A hand pulls a cell's sliding roof by a handle on a bent arm. This small piece props the arm on the roof's runner, so that the pull goes into the rails and not into thin roof sheet.
Datum: top face of the runner, a 6.35 mm steel plate; heights from there.
- The arm, a square tube 38.1 x 38.1 x 3.2 mm, crosses over the runner with its underside at 21 mm.
- The runner's outer edge must stay free by about 2 mm.
- The roof's skirt, 24 mm high, stands on the runner 53 mm in from that edge.
- The handle is pushed along the rails with up to 100 N, about 250 mm below this piece and 190 mm further out.
- Indoors.
- 120 a year.

The gap is 21 mm and the load is a hand's push, so the cheapest sound answer is a slice of the arm's own tube: S235, 38.1 x 38.1 x 3.2 mm, sawn 21 mm long and stood on end. Offcuts of the arm will do.

On end, its walls lead the force straight down. Its outline matches the width of the tube above, so the two walls that run along the arm end under that tube's rounded corners. This leaves a groove, 1 mm high at the wall's inner face and 6 mm at its outer, which the weld fills. Both ends are welded from outside along these two walls; the inward side is only 13 mm from the roof's skirt, too close for a torch. A flat block of the same height would be heavier and no easier to weld.

The push bends the piece with 100 N x 0.25 m = 25 N·m and twists it with 19. With its rounded corners, the tube's section modulus is about 4,300 mm³, so that is some 6 MPa in bending and 2 in shear. The welds along the two walls lie 38 mm apart, so each takes 25 / 0.038 = 660 N from the bending and 19 / 0.038 = 500 N from the twist, together 830 N. On 25 mm of weld with a 2 mm throat that is some 17 MPa, so the welds have little to do. Both ends are plain square cuts, because runner and arm are parallel there.

The model, in OpenSCAD:

```openscad
// Roof arm foot. Leads the handle's force into the runner.

$fn = 96;

THICK = 6.35;
TOP_BEAM = [101.6, 101.6, THICK];
TOP_Z = 2073;
ROOF_ARM = [38.1, 38.1, 3.2];
ROOF_ARM_Z = [1900, 2257];
BLOCK = [84, 48, 36];

TOP = TOP_Z + TOP_BEAM[1];
ROOF_FOOT_Z = TOP + BLOCK[2] + THICK;
length = ROOF_ARM_Z[1] - ROOF_ARM[1] / 2 - ROOF_FOOT_Z;

function corner_r(size) = min(2 * size[2], size[2] + 5);

module rectangle(width, depth, radius) {
    offset(r = radius)
        square([width - 2 * radius, depth - 2 * radius], center = true);
}

module box_section(size) {
    wall = size[2];
    difference() {
        rectangle(size[0], size[1], corner_r(size));
        rectangle(size[0] - 2 * wall, size[1] - 2 * wall, corner_r(size) - wall);
    }
}

linear_extrude(height = length)
    box_section(ROOF_ARM);
```
